Base of a four-wheeled robot cabinet. Origin in its middle, x forward, y left; its top is 29.85 mm above ground.

- Wheels Ø125 × 48 at (±200, ±192).
- Posts, M5 threads in their ends: (±105, ±203.1) and (±240.2, ±140).
- Bearing blocks, 48 × 24, centred at (±200, ±152): M6 threads 17 mm fore and aft. Left side: 3 mm dowels 20 mm aft at y = 160 and 20 mm forward at y = 144; right side the same, turned half round.
- Motor brackets, M5 screws: 20 mm fore and aft of (±200, ±126).
- Battery tray, M5 screws: x = 44.9, y = 0 and ±111.
- Control box, M4 screws: (−68, ±138). Sensors, M4: (±31, ±201), (±239.2, ±31).

End panels stand at x = ±250.2; side panels are flush at y = ±215. Worst load: 560 N on one wheel. Keep 15 mm of ground clearance. Wet floors; 50 a year.

This is flat plate with many holes: laser-cut 6061-T6, drilled and tapped.

The outline is a cross. The long part, 500 × 328 mm, ends 4 mm short of the wheels' inner faces. The middle, 240 mm long, widens to 430 mm to carry the side posts and sensors between the wheels.

The worst load sets the thickness. The plate bends most at the block's inner edge, and the wheel stands 52 mm outboard of that: 560 × 0.052 = 29.1 N m. Carried by a strip only as wide as the block, that is about 90 MPa in 6.35 mm plate, a third of its yield strength. The same thickness gives M5 eight turns of thread, so tray, brackets and devices screw straight in without nuts underneath.

Posts and bearing blocks are bolted from below through plain holes. The tallest heads, 6 mm, leave 17.5 mm to the ground. Ø3.1 holes for the dowels set each wheel's direction.

The model, in CadQuery:

```python
"""Floor plate. z = 0 is the ground, not the plate's middle."""

import math
import cadquery as cq

LENGTH = 508
WIDTH = 430
WHEELBASE, TRACK = 400, 384
CLEAR = {2.5: 2.9, 3: 3.4, 4: 4.5, 5: 5.5, 6: 6.6}


def polar(r, angle):
    return r * math.cos(math.radians(angle)), r * math.sin(math.radians(angle))


def corners(x, y):
    return [(i * x, j * y) for i in (-1, 1) for j in (-1, 1)]


DOWEL_D = 3
BLOCK_FROM = -52
BLOCK_TO = -28
BLOCK_W = 48
BLOCK_SCREWS = 34
BRACKET_SCREW = (20, -66)
FLOOR_Z, FLOOR_T = 23.5, 6.35
BLOCK_HOLES = [(x * BLOCK_SCREWS / 2, (BLOCK_FROM + BLOCK_TO) / 2) for x in (-1, 1)]
BLOCK_DOWELS = [(k * (BLOCK_W / 2 - 4), (BLOCK_FROM + BLOCK_TO) / 2 + 8 * k) for k in (-1, 1)]  # they set the wheel's toe
PANEL_T = 1.9
BAR = 20
SIDE_POST_X, SIDE_POST_Y = 105, WIDTH / 2 - PANEL_T - BAR / 2
END_POST_X, END_POST_Y = LENGTH / 2 - 2 * PANEL_T - BAR / 2, 140
SKIRT_X = 120
FLOOR_Y = 160
BATTERY = (250, 200, 180)
PAD_T = 4
TRAY_FOOT = 22
GUIDE_FOOT = 26
GUIDE_PITCH = 111
BATTERY_X = PANEL_T + PAD_T + (BATTERY[0] - LENGTH) / 2
STOP_X = BATTERY_X + BATTERY[0] / 2
TRAY_LEG_X = STOP_X + GUIDE_FOOT + 4
# Units: at, size, turn
ARM_BOX = ((-68, 0), (140, 262, 76), 0)
RANGER_SIZE = (20, 48, 27)
RANGERS = [((0, y * (WIDTH / 2 - 14)), RANGER_SIZE, 90 * y) for y in (-1, 1)]
FRONT_RANGER = ((END_POST_X - 1, 0), RANGER_SIZE, 0)
REAR_RANGER = ((1 - END_POST_X, 0), RANGER_SIZE, 180)
EAR = 14


def ears(at, size, turn):
    offsets = [polar(y * (size[1] + EAR) / 2, 90 + turn) for y in (-1, 1)]
    return [(at[0] + dx, at[1] + dy) for dx, dy in offsets]


WHEELS = {"front right": (1, -1), "front left": (1, 1), "rear right": (-1, -1), "rear left": (-1, 1)}


def at_wheels(points):
    """Floor positions of points given as (along the car, outward) from each wheel."""
    return [(x * WHEELBASE / 2 - y * along, y * (TRACK / 2 + out)) for x, y in WHEELS.values() for along, out in points]


POSTS = corners(SIDE_POST_X, SIDE_POST_Y) + corners(END_POST_X, END_POST_Y)
TRAY_SCREWS = [(TRAY_LEG_X + TRAY_FOOT - 9, y * GUIDE_PITCH) for y in (-1, 0, 1)]
BLOCK_BOLTS = at_wheels(BLOCK_HOLES)
BRACKET_BOLTS = at_wheels([(x * BRACKET_SCREW[0], BRACKET_SCREW[1]) for x in (-1, 1)])
UNIT_SCREWS = [at for unit in (ARM_BOX, FRONT_RANGER, REAR_RANGER, *RANGERS) for at in ears(*unit)]

skirt = cq.Workplane("XY", origin=(0, 0, FLOOR_Z)).rect(2 * SKIRT_X, WIDTH).extrude(FLOOR_T)
plate = (
    cq.Workplane("XY", origin=(0, 0, FLOOR_Z))
    .rect(2 * END_POST_X + BAR, 2 * FLOOR_Y + 8)
    .extrude(FLOOR_T)
    .union(skirt)
    .edges("|Z")
    .fillet(3)
)
plate = (
    plate.faces(">Z").workplane(origin=(0, 0, 0))
    .pushPoints(POSTS).hole(CLEAR[5])
    .pushPoints(BLOCK_BOLTS).hole(CLEAR[6])
    .pushPoints(TRAY_SCREWS + BRACKET_BOLTS).hole(5)
    .pushPoints(UNIT_SCREWS).hole(4)
    .pushPoints(at_wheels(BLOCK_DOWELS)).hole(DOWEL_D + 0.1)
)

result = plate
```
